Each joint of our arm reads its motor's angle from a magnetic disc behind the rear bearing. This hub holds that disc on the rotor shaft, and also holds the small bearing that steadies a Ø9.5 tube running through the shaft.

Measure from the rear bearing's rear face, going rearward. The shaft ends at 3 mm, Ø16.47. The tube's bearing is 9.525 × 15.875 × 4 and must clear the shaft's end. The disc is 15 × 30 × 1.5; its rear face belongs at 9.7, which leaves 1.3 mm to the circuit board. A sleeve of Ø11.5 on the tube comes in from behind and stops on the small bearing's inner ring.

The hub passes a fixed Ø23 bore, and may touch only the inner ring of the rear bearing, up to Ø19.8. Speed is up to 4,540 rpm; the load is negligible. 1,400 a year.

Concentricity matters here, not strength, so the hub is turned from 6061 bar, which does not disturb the magnetic disc.

The front bore of 16.5 mm slips over the shaft with room for adhesive. At 3.2 mm it steps to a press seat for the small bearing, 0.2 mm clear of the shaft's end. Behind that bearing the bore narrows to 13.4 mm: enough to hold the outer ring, and still 0.95 mm clear of the Ø11.5 sleeve.

Outside, the body is Ø21, so it turns with 1 mm of room in the Ø23 bore. Its nose is cut back to Ø19.5 and touches only the inner ring. The disc sits on a Ø14.97 spigot against a shoulder at 8.2 mm, which puts its rear face at 9.7. The spigot's wall is only 0.8 mm, but it carries just a bonded disc.

CAD program (CadQuery, mm):

```python
"""Motor encoder hub. Bonded on the rotor shaft's end: the motor's disc outside, the cable tube's bearing inside. z runs rearward from the rear bearing's rear face."""

import cadquery as cq


class Sizes:
    """A named set of sizes."""

    def __init__(self, d, nose, bore, length, bearing):
        self.d = d
        self.nose = nose
        self.bore = bore
        self.length = length
        self.bearing = bearing


PLAY = 0.03
GRIP = 0.01
ENCODER_SEAT = (16.5, 3)
TUBE_BEARING = (9.525, 15.875, 4)  # R1038
DISC = (15, 30, 1.5)  # the magnetic disc: bore, diameter, thickness
MOTOR_HUB = Sizes(d=21, nose=19.5, bore=13.4, length=9.7, bearing=3.2)
CHAMFER = 0.3


def outline(*corners):
    """Half the section of a turned shape. A corner is (diameter, z)."""
    return cq.Workplane("XZ").polyline([(d / 2, z) for d, z in corners]).close()


h = MOTOR_HUB

bore, race, spigot, seat, floor = ENCODER_SEAT[0], TUBE_BEARING[1] - GRIP, DISC[0] - PLAY, h.length - DISC[2], h.bearing + TUBE_BEARING[2]
hub = outline(
    (bore, CHAMFER), (bore + 2 * CHAMFER, 0), (h.nose, 0), (h.nose, 1), (h.d, 2), (h.d, seat), (spigot, seat),
    (spigot, h.length - CHAMFER), (spigot - 2 * CHAMFER, h.length), (h.bore, h.length),
    (h.bore, floor), (race, floor), (race, h.bearing + 0.3), (bore, h.bearing),
).revolve(360, (0, 0), (0, 1))

result = hub
```
